Background: the 110 mm long middle housing of a slim servo motor, which holds the stator and takes its heat. A second housing, 34.5 mm long, has the same ends and is needed in the same number: 1,000 a year. Special tools should be shared.

Requirements, from the rear face:

- End plates: 50 mm spigots, 4.5 mm long, with O-rings. Two 2 mm pins at each end, at (7.5, 26.2) and (-7.5, -26.2) mm.
- M3 tie screws run the full length at (±24.5, ±13.5); other M3 screws reach 2 mm in from the rear at (±13.5, ±24.5).
- Stator: 49.95 mm across, from 23 to 98 mm, with a notch 2.1 mm wide along its +x side; fixed against turning at 1.5 N m. Behind it the winding needs room 46 mm across.
- M4 screws with 7 mm heads go into the front plate from behind, past this housing, at (±23.57, ±23.57).
- Connector block, 28.5 mm square, on the +x side at 20.5 mm: two M3 screws at y = ±7.5, and a 9 mm lead hole at 17.5 mm.
- Room: 60 mm square.

One extruded section of 6063-T6 can serve both housings, so I put everything that runs lengthwise into it. The outline is 57 mm square with fluted corners, which leave the M4 screws and their key a way in. Eight 3.6 mm ports lie in the lobes and stay as extruded, so no 110 mm holes have to be drilled.

The section comes with a 47 mm bore, which clears the winding. I open it to 50 mm from the front for the stator and 5 mm deep at the rear for the spigot. The metal left between 5 and 23 mm is the stator's stop, and it gives the connector's threads a wall of 5 mm or more. Elsewhere the flats keep 3.5 mm, and 1.2 mm stays between ports and bore.

A 2 mm pin hole at 29 mm stops the stator from turning. It lies under the connector block, which covers it. The outside is powder coated.

The part in build123d (millimetres):

```python
"""Motor body."""

import math
from build123d import *

COVER_H = 29.5
PLATE_T = 6
BRAKE_HOUSING_L = 34.5
BODY_L = 110
Z_ENCODER_PLATE = COVER_H
Z_BRAKE_HOUSING = Z_ENCODER_PLATE + PLATE_T
Z_REAR_PLATE = Z_BRAKE_HOUSING + BRAKE_HOUSING_L
Z_BODY = Z_REAR_PLATE + PLATE_T
LEAD_IN = 0.5
ROLL_PIN_D = 2
ROLL_PIN_HOLE = 5.5  # depth
MOTOR_W = 57
LOBE, LOBE_R, FLUTE_R = 17.5, 4, 6
PORT_FAR, PORT_NEAR = MOTOR_W / 2 - LOBE_R, LOBE - LOBE_R  # a screw port lies in each lobe corner
PORT_D = 3.6  # the ports stay as extruded, so they take the coarse clearance of ISO 273 for M3
PROFILE_BORE, MOTOR_BORE = 47, 50
SPIGOT_ROOM = 5
CLOCK_PINS = [(7.5, 26.2), (-7.5, -26.2)]
STATOR_SEAT = 23
STATOR_PIN_R = 24
STATOR_PIN_UP = 6
Z_STATOR = Z_BODY + STATOR_SEAT
Z_STATOR_PIN = Z_STATOR + STATOR_PIN_UP
BLOCK_SCREW_Y = 7.5
SEAT_HOLES_END = 17.5  # from the axis
LEAD_HOLE, LEAD_DROP = 9, 3  # the leads pass a little behind the block's middle
Z_POWER = 96.5
DOWN = (Align.CENTER, Align.CENTER, Align.MAX)
FLIP = Rot(180, 0, 0)


def corners(x, y):
    """Four places, mirrored about both axes."""
    return [(x, y), (-x, y), (-x, -y), (x, -y)]


TIE_PORTS = corners(PORT_FAR, PORT_NEAR)
COVER_PORTS = corners(PORT_NEAR, PORT_FAR)
BLOCK_SCREWS = [(0, BLOCK_SCREW_Y), (0, -BLOCK_SCREW_Y)]
LEAD_XY = (LEAD_DROP, 0)


def stepped(start, *steps):
    """A turned outline as (diameter, z) points, rising from z = start. Each step is (diameter, z of its end, chamfer at its start, chamfer at its end); a bore's chamfers are negative."""
    points = []
    for d, end, first, last in steps:
        points += [(d - 2 * first, start), (d, start + abs(first))] if first else [(d, start)]
        points += [(d, end - abs(last)), (d - 2 * last, end)] if last else [(d, end)]
        start = end
    return [p for p, before in zip(points, [None] + points) if before is None or math.dist(p, before) > 1e-6]


def section(outside, bore=None):
    """The half section between two turned outlines, to revolve about z."""
    bore = bore or [(0, outside[0][1]), (0, outside[-1][1])]
    with BuildSketch(Plane.XZ) as half:
        Polygon(*[(d / 2, z) for d, z in outside + bore[::-1]], align=None)
    return half.sketch


def hole(d, depth):
    Cylinder(d / 2, depth, align=DOWN, mode=Mode.SUBTRACT)


def on_top(z, places):
    return Locations(*[Pos(x, y, z) for x, y in places])


def underneath(z, places):
    return Locations(*[Pos(x, y, z) * FLIP for x, y in places])


def side_face(x, z):
    """A connector's seat: its z points along +x, its y along +y."""
    return Plane(origin=(x, 0, z), x_dir=(0, 0, -1), z_dir=(1, 0, 0))


def cross_corners(half_x, half_y, lobe_x, lobe_y, lobe_r, flute_r):
    """The corners (x, y, radius) of a square with fluted corners, anticlockwise."""
    quarter = [(half_x, lobe_y, lobe_r), (lobe_x, lobe_y, flute_r), (lobe_x, half_y, lobe_r)]
    half = quarter + [(-x, y, r) for x, y, r in quarter[::-1]]
    return half + [(-x, -y, r) for x, y, r in half]


def rounded(points, z=0):
    """An outline through corners (x, y, radius), at height z."""
    with BuildSketch() as outline:
        Polygon(*[(x, y) for x, y, r in points], align=None)
        for x, y, r in points:
            fillet(outline.vertices().sort_by_distance((x, y, 0))[0], r)
    return Pos(0, 0, z) * outline.sketch


MOTOR_OUTLINE = cross_corners(MOTOR_W / 2, MOTOR_W / 2, LOBE, LOBE, LOBE_R, FLUTE_R)


def motor_profile():
    """The extruded section of motor body and brake housing."""
    outline = rounded(MOTOR_OUTLINE)
    with BuildSketch() as profile:
        add(outline)
        Circle(PROFILE_BORE / 2, mode=Mode.SUBTRACT)
        with Locations(*TIE_PORTS, *COVER_PORTS):
            Circle(PORT_D / 2, mode=Mode.SUBTRACT)
    return profile.sketch


def connector_seat(x, z):
    """Lead hole and two threads through the wall under a connector block."""
    wall = x - SEAT_HOLES_END
    with Locations(side_face(x, z)):
        with Locations(LEAD_XY):
            hole(LEAD_HOLE, wall)
        with Locations(*BLOCK_SCREWS):
            hole(3, wall)


def clock_pin_holes(length):
    with on_top(length, CLOCK_PINS):
        hole(ROLL_PIN_D, ROLL_PIN_HOLE)
    with underneath(0, CLOCK_PINS):
        hole(ROLL_PIN_D, ROLL_PIN_HOLE)


BODY_BORE = stepped(0, (MOTOR_BORE, SPIGOT_ROOM, -LEAD_IN, 0), (PROFILE_BORE, STATOR_SEAT, 0, 0), (MOTOR_BORE, BODY_L, 0, -LEAD_IN))

with BuildPart() as body:
    extrude(motor_profile(), amount=BODY_L)
    revolve(section(BODY_BORE), Axis.Z, mode=Mode.SUBTRACT)
    clock_pin_holes(BODY_L)
    connector_seat(MOTOR_W / 2, Z_POWER - Z_BODY)
    with Locations(side_face(MOTOR_W / 2, Z_STATOR_PIN - Z_BODY)):  # under the power block
        hole(ROLL_PIN_D, MOTOR_W / 2 - STATOR_PIN_R)

result = body.part
```
